- Front end housing of an 85 mm square stepper motor: it carries the front bearing and bolts the motor to a machine. Datum: mounting face, z rearward, on the shaft axis.
- Machine: 73 mm pilot, 1.6 high; four 5.5 mm holes on a 69.6 square, with M5 heads behind.
- Bearing 40 x 12, z = 6 to 18, sliding fit; a 0.5 shim ring (35 to 39.8 across) in front needs backing.
- Stator: face at z = 19.5, bore 50, 85 square with corners notched to 29 from the axis. The turning rotor starts at z = 22.2.
- Windings reach forward to z = 10, between 28 and 38 from the axis, in an octagon.
- Four M4 screws at (38, -24.5) and its quarter turns, 2,000 N each. Heads 7 x 2.6 on 8.5 x 0.45 washers must stay below the mounting face.
- Loads: 386 N across the bearing, 150 N forward, 2.2 N m.
- 50,000 a year.

The bearing must run true to the stator's bore, while the rest is a hollow shell with many features. A die casting in aluminium A380 gives the shell at this volume, and turning gives the fits.

- A 50 mm spigot, 2 high, enters the stator's bore. It is cut in one chucking with the 40 mm seat, which leaves a 5 mm hub wall and ends 0.7 short of the rotor.
- The seat ends at z = 5.5 in a lip that backs the shim. The shaft opening is 35 at the front. Turning leaves a 0.4 radius in the seat's corner, and on a plain lip the shim's edge, 0.1 from the wall, would ride 0.14 up on it. So the lip is relieved 0.5 deep from 38 across out to the seat's wall, which sinks the radius 0.1 below the lip; the shim lies flat on the lip from 35 to 38 across.
- The flange is 8 thick. Behind it the corners are notched like the stator, which clears the M5 heads.
- Screw pockets are 9.5 wide at the face and 3.5 deep, for 3.05 of head and washer. They open to the flange's side.
- Eight 3 mm ribs join hub and rim across a recess that thins the front wall.
- Side walls are 2.8 at the rim. Outside faces have 1 to 2.5 degrees of draft and the winding room 3.

The model, in CadQuery:

```python
"""Front bell."""

import math
import cadquery as cq

SIDE = 85
NOTCH = 29  # from the axis to the flanks of the corner notches
LOBE_R, NOTCH_R = 4.5, 6
FRONT_L = 19.5
FLANGE_T, FLANGE_R, FLANGE_DRAFT = 8, 4.5, 2.5
MOUNT_PITCH, MOUNT_D, MOUNT_SINK = 69.6, 5.5, 6.5
PILOT_D, PILOT_H = 73, 1.6
OPENING_D = 35
SCREW_HOLE = 4.5
POCKET_W, POCKET_DEPTH = 9.5, 3.5
TIE = (SIDE / 2 - LOBE_R, LOBE_R - NOTCH)
DRAFT, CORE_DRAFT, PIN_DRAFT = 1, 3, 1.5
STOCK, EDGE, NOSE_R, BLEND = 0.4, 0.3, 0.4, 0.5  # machining stock, broken edges, turned corners, cast edges
WALL = 3
CAST_R = 1
ROOM_R = 2.5
LEDGE_Z, RECESS_Z, RECESS_D, RIBS = 5.5, 2, 75, 8  # inside the front bell
SPIGOT_D, SPIGOT_H, SPIGOT_RELIEF = 50, 2, 0.5  # centres a bell in the stator's bore, H6/js6
BEARING_D = 40
SHIM_T = 0.5
FRONT_BEARING_Z = 6
SHIM_Z = FRONT_BEARING_Z - SHIM_T
LIP_D, LIP_RELIEF = 38, 0.5  # the relief round the lip sinks the seat's turned corner, so that the shim lies flat
POLES = 8
YOKE = 37.5


def slope(degrees):
    return math.tan(math.radians(degrees))


def quarters(points):
    """The points, repeated at every quarter turn."""
    turns = [points]
    for _ in range(3):
        turns.append([(-y, x) for x, y in turns[-1]])
    return sum(turns, [])


def polygon(points):
    return cq.Sketch().face(cq.Wire.makePolygon(points, close=True))


def drafted(plan, start, end, angle):
    """A plan drawn out along z from start to end, narrowing by its draft."""
    return cq.Workplane("XY", origin=(0, 0, start)).placeSketch(plan).extrude(end - start, taper=angle)


def turned(points, corners, radius):
    """A section turned about z, with some of its corners rounded."""
    section = polygon(points)
    for x, z in corners:
        section = section.reset().vertices(cq.selectors.NearestToPointSelector((x, z, 0))).fillet(radius)
    return cq.Workplane("XZ").placeSketch(section).revolve(360, (0, 0, 0), (0, 1, 0))


def outline():
    """The body's square, notched behind the mounting holes."""
    reach = NOTCH + 1
    return (
        polygon(quarters([(SIDE / 2, NOTCH), (NOTCH, NOTCH), (NOTCH, SIDE / 2)]))
        .vertices(cq.selectors.BoxSelector((-reach, -reach, -1), (reach, reach, 1)))
        .fillet(NOTCH_R)
        .reset()
        .vertices(">X or <X or >Y or <Y")
        .fillet(LOBE_R)
    )


def coil_room(rim, floor):
    """The hollow of a bell; the four lobes without a screw are cored out too."""
    apothem, flank = SIDE / 2 - WALL, NOTCH - WALL
    half_side = apothem * slope(180 / POLES)
    plan = (
        polygon(quarters([(apothem, flank), (apothem + half_side - flank, flank), (half_side, apothem)]))
        .vertices()
        .fillet(ROOM_R)
    )
    return drafted(plan, rim, floor, CORE_DRAFT).faces("<Z").edges().fillet(CAST_R)


def hub(top, root, seat):
    """A bearing hub as cast: its outside runs from top to root, its bore from top to seat."""
    outer, inner = SPIGOT_D / 2 + STOCK, BEARING_D / 2 - STOCK
    foot = outer + abs(root - top) * slope(PIN_DRAFT)
    floor = inner - abs(seat - top) * slope(PIN_DRAFT)
    buried = root + math.copysign(CAST_R, root - top)
    return turned(
        [(0, seat), (floor, seat), (inner, top), (outer, top), (foot, root), (foot + 2 * CAST_R, root),
         (foot + 2 * CAST_R, buried), (0, buried)],
        [(foot, root), (floor, seat)],
        CAST_R,
    )


def turned_side(depth):
    """What the lathe takes off a bell in one chucking: stator face at z = 0, spigot, and bearing seat to depth."""
    spigot, seat, past = SPIGOT_D / 2, BEARING_D / 2, -SPIGOT_H - EDGE
    lip, relief = LIP_D / 2, depth + LIP_RELIEF
    bore = turned(
        [(0, depth), (lip, depth), (lip, relief), (seat, relief), (seat, EDGE - SPIGOT_H), (seat + 2 * EDGE, past),
         (0, past)],
        [(lip, relief), (seat, relief)],
        NOSE_R,
    )
    face = turned(
        [(spigot - 2 * EDGE, past), (spigot, EDGE - SPIGOT_H), (spigot, SPIGOT_RELIEF), (YOKE, 0), (SIDE, 0),
         (SIDE, past)],
        [(spigot, SPIGOT_RELIEF)],
        NOSE_R,
    )
    return bore.union(face)


def shaft_opening():
    opening = (
        cq.Workplane("XY", origin=(0, 0, -PILOT_H))
        .circle(OPENING_D / 2)
        .extrude(PILOT_H + SHIM_Z + STOCK, taper=CORE_DRAFT)
    )
    # its broken edge
    return opening.union(
        cq.Solid.makeCone(OPENING_D / 2 + EDGE, OPENING_D / 2 - EDGE, 2 * EDGE, cq.Vector(0, 0, -PILOT_H))
    )


def screw_pocket():
    """Open to the side of the flange."""
    return (
        cq.Workplane("XY", origin=(0, 0, -STOCK))
        .center(POCKET_W, 0)
        .slot2D(3 * POCKET_W, POCKET_W)
        .extrude(POCKET_DEPTH + STOCK, taper=CORE_DRAFT)
        .faces(">Z")
        .edges()
        .fillet(EDGE)
    )


def corner_notches():
    """The room behind the flange's ears."""
    return (
        cq.Workplane("XY", origin=(0, 0, FLANGE_T))
        .circle(SIDE)
        .extrude(FRONT_L)
        .cut(drafted(outline(), FLANGE_T, FLANGE_T + FRONT_L, DRAFT))
        .faces("<Z")
        .edges()
        .filter(lambda e: e.Length() < 2 * SIDE)  # all but the outer circle
        .fillet(BLEND)
    )


def bay_plan(inset=0):
    """The space between the rib on +x and the next one."""
    sides = WALL / 2 + inset
    arcs = []
    for radius in (SPIGOT_D / 2 + 2 * CAST_R + inset, RECESS_D / 2 - inset):
        start = math.degrees(math.asin(sides / radius))
        arcs.append(cq.Edge.makeCircle(radius, angle1=start, angle2=360 / RIBS - start))
    inner, outer = arcs
    wire = cq.Wire.assembleEdges([
        outer,
        cq.Edge.makeLine(outer.endPoint(), inner.endPoint()),
        inner,
        cq.Edge.makeLine(inner.startPoint(), outer.startPoint()),
    ])
    return cq.Sketch().face(wire).vertices().fillet(ROOM_R - inset)


def rib_bay():
    """The recess between two ribs, narrowing towards its floor."""
    depth = LEDGE_Z - RECESS_Z
    floor = bay_plan(depth * slope(2 * CORE_DRAFT))
    mouth = bay_plan().moved(cq.Location((0, 0, depth)))
    return (
        cq.Workplane("XY", origin=(0, 0, RECESS_Z))
        .placeSketch(floor, mouth)
        .loft(ruled=True)
        .faces("<Z")
        .edges()
        .fillet(CAST_R)
    )


def on_pocket_mouth(edge):
    """Whether an edge lies where a screw pocket opens through the flange's side."""
    c = edge.Center()
    along, out = sorted((abs(c.x), abs(c.y)))
    return 0 < c.z < POCKET_DEPTH + EDGE and out > SIDE / 2 - BLEND and along < NOTCH + BLEND


def front_casting():
    flange = cq.Sketch().rect(SIDE, SIDE).vertices().fillet(FLANGE_R)
    bell = drafted(flange, FLANGE_T, -STOCK, FLANGE_DRAFT)
    pocket = screw_pocket().translate((*TIE, 0))
    for quarter in range(4):
        bell = bell.cut(pocket.rotate((0, 0, 0), (0, 0, 1), 90 * quarter))
    bell = bell.edges().filter(on_pocket_mouth).fillet(BLEND)

    bell = bell.union(drafted(flange, FLANGE_T, FRONT_L + STOCK, DRAFT)).cut(corner_notches())
    pilot = cq.Sketch().circle(PILOT_D / 2 + STOCK)
    bell = (
        bell.union(drafted(pilot, -STOCK, -PILOT_H, CORE_DRAFT))
        .cut(coil_room(FRONT_L + STOCK, LEDGE_Z))
        .union(hub(FRONT_L + SPIGOT_H, LEDGE_Z, SHIM_Z + STOCK))
    )

    bay = rib_bay()
    for i in range(RIBS):  # between the ribs
        bell = bell.cut(bay.rotate((0, 0, 0), (0, 0, 1), 360 / RIBS * i))
    return bell.cut(shaft_opening())


bell = front_casting().cut(
    turned_side(FRONT_L - SHIM_Z).rotate((0, 0, 0), (1, 0, 0), 180).translate((0, 0, FRONT_L))
)

# flange face and pilot
bell = bell.cut(
    cq.Workplane("XZ")
    .polyline([(PILOT_D / 2 - 2 * EDGE, -PILOT_H - EDGE), (PILOT_D / 2, EDGE - PILOT_H), (PILOT_D / 2, 0), (SIDE, 0),
               (SIDE, -PILOT_H - EDGE)])
    .close()
    .revolve(360, (0, 0, 0), (0, 1, 0))
)

bell = (
    bell.copyWorkplane(cq.Workplane("back"))
    .rarray(MOUNT_PITCH, MOUNT_PITCH, 2, 2)
    .cskHole(MOUNT_D, MOUNT_SINK, 90)
)
bell = bell.cut(
    cq.Workplane("XY").pushPoints(quarters([TIE])).circle(SCREW_HOLE / 2).extrude(FRONT_L + STOCK)
)

result = bell
```
